- Rear end of an 80 mm spindle motor: guards the fan, lets air in, carries the connector.
- Datum: the shell's rear rim, backwards positive; angles about the axis.
- Shell: 80 outside, mouth 76.5.
- Rear housing: four seats at -6, threaded M4 at radius 34, 30/150/210/330°.
- Fan: 44 across, blades end at 9.
- Air guide: plate seated at 11.5, central eye 32 across, M3 screws at radius 30, 0 and 180°. Leads come through it at radius 27, 230°.
- Connector: body 15 across, flange 20 across with ears 7 wide, M3 screws 27 apart, solder cups reaching 8 mm in from its flange. Keep dusty air off them.
- Airflow 14 l/s; a 12 mm finger must stay out.
- Stay within 80 mm across and 35 mm behind the rim.
- 5,000 a year.

Grille, pillars, bosses and inner wall in one piece suit a die casting in A380, and the volume pays for the die. The floor is 3 mm and the side wall 3.4 to 3.5, with draft.

Four pillars, 8 wide, seat on the housing. The rim stops 0.4 mm short of the shell, so the pillars take the screw force. A 76.4 spigot, machined, centres the cover.

Six slots, 5.5 wide inside and 5.2 outside, give about 980 mm² at the outer face, so 14 l/s enters at 14 m/s and a finger cannot.

A round wall, 46 inside, is set 7 mm off the axis. It just touches the eye's edge on one side, which leaves a closed terminal room there. The connector sits in that room's floor on a 5 mm pad. Pad and floor make 8 mm, so the cups end level with the inside.

Black paint finishes the outside. The spigot and the pillars' ends stay bare: 0.05 mm of paint a side would fill the spigot's play in the shell, and the pillars earth the cover through the housing.

The model, in CadQuery:

```python
"""Fan cover, drawn as machined. z = 0 is its rear face, 23 behind the shell's rim, and +z points forward: z is 23 less the brief's figure.
The pillars seat on the rear housing. A wall round the grille parts the air from the terminal room.
The casting has stock and draft on its spigot, and the pillars' screw holes are cored from both ends."""

from math import cos, radians, sin, tan
import cadquery as cq

CLEAR = {3: 3.4, 4: 4.5}
PITCH = {3: 0.5, 4: 0.7}
BODY_D, BODY_L = 80, 195
SHELL_L = 172
SHELL_MOUTH = 76.5
MOUTH_FRONT = 8
SCREW_R = 34
CARRIER_L = 149
FLANGE_T = 9
CAP_T = 2
FAN_T = 2.5
FAN_GAP = 2.5
BLADE_H = 8
DRAFT = 1.5
CAST_R = 1.5
ROOT_R = 0.6
GUIDE_T = 1.5
GUIDE_GAP = 1
EYE_D = 32
GUIDE_SCREW_R, GUIDE_TAP = 30, 7.5
COVER_L, COVER_DRAFT, COVER_ROUND = BODY_L - SHELL_L, 1, 1.5
COVER_T, COVER_MOUTH, COVER_PLAY, COVER_LEAD, SEAM = 3, 73.6, 0.1, 0.8, 0.4
PILLAR_ANGLES = (30, 150, 210, 330)
PILLAR_D = 8
INLET_D, INLET_T, VENTS, VENT_W, VENT_PITCH = 46, 2, 6, 5.5, 7.4
INLET_Y = (INLET_D - EYE_D) / 2
SOCKET_R, SOCKET_HOLE, SOCKET_SPAN, BOSS_D, PAD_H, PAD_RIM = 26.5, 15.5, 27, 7, 5, 0.8
SOCKET_FLANGE = 20
CARRIER_AT = -MOUTH_FRONT
REAR_AT = CARRIER_AT - CARRIER_L
REAR_FACE_AT = REAR_AT - FLANGE_T
FAN_AT = REAR_FACE_AT - CAP_T - FAN_GAP
GUIDE_AT = FAN_AT - FAN_T - BLADE_H - GUIDE_GAP - GUIDE_T
COVER_DEPTH = BODY_L + REAR_FACE_AT
INLET_L = BODY_L + GUIDE_AT


def polar(r, angle):
    return r * cos(radians(angle)), r * sin(radians(angle))


def rise(length, angle):
    """What a diameter grows by over a length, at this angle a side."""
    return 2 * length * tan(radians(angle))


def turned(*rows):
    """A turned piece, from the (diameter, z) corners of its half section."""
    points = [(d / 2, z) for d, z in rows]
    return cq.Workplane("XZ").polyline(points).close().revolve(360, (0, 0, 0), (0, 1, 0))


def drill_depth(size, depth):
    """The full-diameter depth of the core hole under a thread of this depth."""
    return depth + 2.5 * PITCH[size]


def tapped(size, depth):
    """A blind tapped hole, with its core hole and drill point, down from the origin."""
    core, floor = size - PITCH[size], -drill_depth(size, depth)
    return turned((0, 0), (size, 0), (size, -depth), (core, -depth), (core, floor), (0, floor - 0.3 * core))


GUIDE_SCREWS = [(side * GUIDE_SCREW_R, 0) for side in (-1, 1)]
SOCKET_SCREWS = [(side * SOCKET_SPAN / 2, -SOCKET_R) for side in (-1, 1)]
PILLARS = [polar(SCREW_R, a) for a in PILLAR_ANGLES]


def cover_room():
    """The fan cover's mouth, round its pillars."""
    room = cq.Sketch().circle(COVER_MOUTH / 2)
    for angle in PILLAR_ANGLES:
        room = (
            room.push([polar(BODY_D / 2, angle)])
            .slot(BODY_D - 2 * SCREW_R, PILLAR_D, angle, mode="s")
            .reset()
        )
    return (
        room.clean()
        .vertices()
        .filter(lambda v: v.Center().Length > COVER_MOUTH / 2 - 0.01 and abs(v.Center().y) > 1)
        .fillet(CAST_R)
        .reset()
    )


def socket_flange(rim=0):
    """The outline of the socket's flange: a disc with an ear each side, the corners between them rounded."""
    r, ear, span = SOCKET_FLANGE / 2 + rim, BOSS_D / 2 + rim, SOCKET_SPAN / 2
    # where the corner rounds meet the ears (x) and the disc (tx, ty)
    x = ((r + CAST_R) ** 2 - (ear + CAST_R) ** 2) ** 0.5
    tx, ty = x * r / (r + CAST_R), (ear + CAST_R) * r / (r + CAST_R)
    return (
        cq.Workplane("XY", origin=(0, -SOCKET_R, 0))
        .moveTo(-tx, ty)
        .threePointArc((0, r), (tx, ty))
        .tangentArcPoint((x, ear), relative=False)
        .lineTo(span, ear)
        .threePointArc((span + ear, 0), (span, -ear))
        .lineTo(x, -ear)
        .tangentArcPoint((tx, -ty), relative=False)
        .threePointArc((0, -r), (-tx, -ty))
        .tangentArcPoint((-x, -ear), relative=False)
        .lineTo(-span, -ear)
        .threePointArc((-span - ear, 0), (-span, ear))
        .lineTo(-x, ear)
        .tangentArcPoint((-tx, ty), relative=False)
        .close()
    )


seam, depth = COVER_L - SEAM, COVER_DEPTH
spigot, lean = SHELL_MOUTH - COVER_PLAY, rise(INLET_L - COVER_T, DRAFT)

# body and spigot
cover = turned(
    (0, 0),
    (BODY_D - rise(seam, COVER_DRAFT), 0),
    (BODY_D, seam),
    (spigot, seam),
    (spigot, depth - COVER_LEAD),
    (spigot - rise(COVER_LEAD, 30), depth),
    (0, depth),
)
cover = cover.edges("<Z").fillet(COVER_ROUND)

# room, with the pillars left standing
room = (
    cq.Workplane("XY", origin=(0, 0, COVER_DEPTH))
    .placeSketch(cover_room())
    .extrude(COVER_T - COVER_DEPTH, taper=DRAFT)
)
cover = cover.cut(room)

# inlet wall and guide bosses
inlet_at = cq.Vector(0, INLET_Y, COVER_T)
wall = cq.Workplane(
    obj=cq.Solid.makeCone(INLET_D / 2 + INLET_T, (INLET_D - lean) / 2 + INLET_T, INLET_L - COVER_T, inlet_at)
).cut(cq.Workplane(obj=cq.Solid.makeCone(INLET_D / 2, (INLET_D + lean) / 2, INLET_L - COVER_T, inlet_at)))
cover = cover.union(wall)
for x, y in GUIDE_SCREWS:
    boss = cq.Solid.makeCone(BOSS_D / 2, (BOSS_D - lean) / 2, INLET_L - COVER_T, cq.Vector(x, y, COVER_T))
    cover = cover.union(cq.Workplane(obj=boss))
cover = cover.edges(
    cq.selectors.BoxSelector((-BODY_D, -BODY_D, COVER_T - 0.001), (BODY_D, BODY_D, COVER_T + 0.001))
).fillet(ROOT_R)

# socket pad
cover = cover.union(socket_flange(PAD_RIM).extrude(-PAD_H, taper=3))
cover = cover.edges(
    cq.selectors.BoxSelector((-SOCKET_SPAN, -BODY_D / 2, -0.001), (SOCKET_SPAN, -10, 0.001))
).fillet(ROOT_R)
socket = cq.Solid.makeCone(
    SOCKET_HOLE / 2,
    (SOCKET_HOLE + rise(PAD_H + COVER_T, 3)) / 2,
    PAD_H + COVER_T + ROOT_R,
    cq.Vector(0, -SOCKET_R, -PAD_H),
)
cover = cover.cut(cq.Workplane(obj=socket))

# grille
for i in range(VENTS):
    y = (i - (VENTS - 1) / 2) * VENT_PITCH
    length = 2 * ((INLET_D / 2 - ROOT_R - VENT_W / 2 - 0.2) ** 2 - y ** 2) ** 0.5 + VENT_W
    vent = (
        cq.Workplane("XY", origin=(0, INLET_Y + y, COVER_T))
        .slot2D(length, VENT_W)
        .extrude(-COVER_T, taper=3)
    )
    cover = cover.cut(vent)

# screw holes
cover = (
    cover.copyWorkplane(cq.Workplane("XY", origin=(0, 0, COVER_DEPTH)))
    .pushPoints(PILLARS)
    .hole(CLEAR[4])
    .pushPoints(SOCKET_SCREWS)
    .hole(3)
)
for x, y in GUIDE_SCREWS:
    cover = cover.cut(tapped(3, GUIDE_TAP).translate((x, y, INLET_L)))

result = cover
```
